- Two jobs under the cover of a power module: insulate it from live parts, and keep cooling air in a heat sink's fins.
- Datum: case's left outer side, underside and module front (x, z, y).
- Cover: earthed steel, underside at z 40.09, inner sides at x 0.91 and 113.09. The liner is stuck to its underside.
- Live heat sinks reach z 37.75; 2.5 mm through air is required, or solid insulation.
- Live parts ahead of the duct: sinks at x 41 to 56, y 36 to 79 and at x 65 to 80, y 36 to 100; the boost choke at x 89.5 to 106.5, y 31 to 61, up to z 37.6.
- Sink to be ducted: 23 W, fins ending at x 73.5, y 130 to 194. Air flows toward the rear. Beside it, chokes stand from x 82 on; they are low and need no insulation above.
- Board's top: z 6.6.
- A relay needs the space from y 117 to 129.5, up to z 23.5, across the duct's right edge.
- Fan: x 38.5 to 78.5, back to y 31, through the cover.
- Flame-retardant; 20,000 a year.

Live sinks stand 2.3 mm below the cover where 2.5 mm is required, so a film has to cover them. The same film can form the duct, which saves a separate baffle. It is 0.43 mm flame-retardant polycarbonate, cut on a steel-rule die and folded once, hot.

The front part is flat and spans nearly the full width, with an opening for the fan. From y 106 the film ends at x 75.2 and turns down as a flap. This hangs 1.5 mm beside the fins and stops 1 mm above the board, so little air slips past. It starts 24 mm ahead of the sink to gather the air, and ends 1 mm behind it.

A 3 mm relief where the flap begins lets it fold without tearing the flat part. The flap is notched from below for the relay.

The part in CadQuery (millimetres):

```python
"""Top liner."""

import cadquery as cq


def about(middle, width):
    return middle - width / 2, middle + width / 2


WIDTH, HEIGHT, DEPTH = 114, 41, 211.5
T = 0.91  # 20 gauge steel, galvanised, bent at an inside radius of one thickness
CORNER_R = 0.6
FACE_T = 1.52
WALL_T = 1.52
FAN_SIZE = 40
FAN_DEPTH = 28
FAN_X = 58.5
FAN_Y = FACE_T + WALL_T
FAN_CUT_W, FAN_CUT_Y = FAN_SIZE + 1, FAN_Y + FAN_DEPTH + 0.6  # the film is cut out like the cover
LINER_T = 0.43
LINER_R = 1
LINER_Y = (16, 209)
TOP_LINER_X, FLAP_X, FLAP_Y, FLAP_Z, FLAP_RELIEF = 2.5, 75.2, (106, 195), 7.6, 3
RELAY_Y, RELAY_Z = (117, 129.5), 23.5


def span(x, y, z):
    """A block between two limits on each axis."""
    return cq.Workplane("XY", origin=(x[0], y[0], z[0])).box(
        x[1] - x[0], y[1] - y[0], z[1] - z[0], centered=False
    )


def cut_out(plane, u, v):
    """A punched window or notch with round corners, right through the piece."""
    outline = cq.Sketch().rect(u[1] - u[0], v[1] - v[0]).vertices().fillet(CORNER_R)
    return (
        cq.Workplane(plane)
        .center(sum(u) / 2, sum(v) / 2)
        .placeSketch(outline)
        .extrude(DEPTH, both=True)
    )


z = HEIGHT - T - LINER_T / 2
bottom, top = about(z, LINER_T)
inside, outside = about(FLAP_X, LINER_T)

duct = (
    cq.Workplane("XZ", origin=(0, FLAP_Y[1], 0))
    .polyline([
        (TOP_LINER_X, top),
        (outside, top),
        (outside, FLAP_Z),
        (inside, FLAP_Z),
        (inside, bottom),
        (TOP_LINER_X, bottom),
    ])
    .close()
    .extrude(FLAP_Y[1] - FLAP_Y[0])
)
duct = (
    duct.edges("|Y")
    .edges(cq.selectors.NearestToPointSelector((outside, sum(FLAP_Y) / 2, top)))
    .fillet(LINER_R + LINER_T)
)
duct = (
    duct.edges("|Y")
    .edges(cq.selectors.NearestToPointSelector((inside, sum(FLAP_Y) / 2, bottom)))
    .fillet(LINER_R)
)

result = (
    duct
    .union(span((TOP_LINER_X, WIDTH - TOP_LINER_X), (LINER_Y[0], FLAP_Y[0]), (bottom, top)))
    .cut(cut_out("XY", (FLAP_X - FLAP_RELIEF, WIDTH), (FLAP_Y[0] - FLAP_RELIEF, FLAP_Y[0])))
    .cut(cut_out("XY", about(FAN_X, FAN_CUT_W), (0, FAN_CUT_Y)))
    .cut(cut_out("YZ", RELAY_Y, (0, RELAY_Z)))
)
```
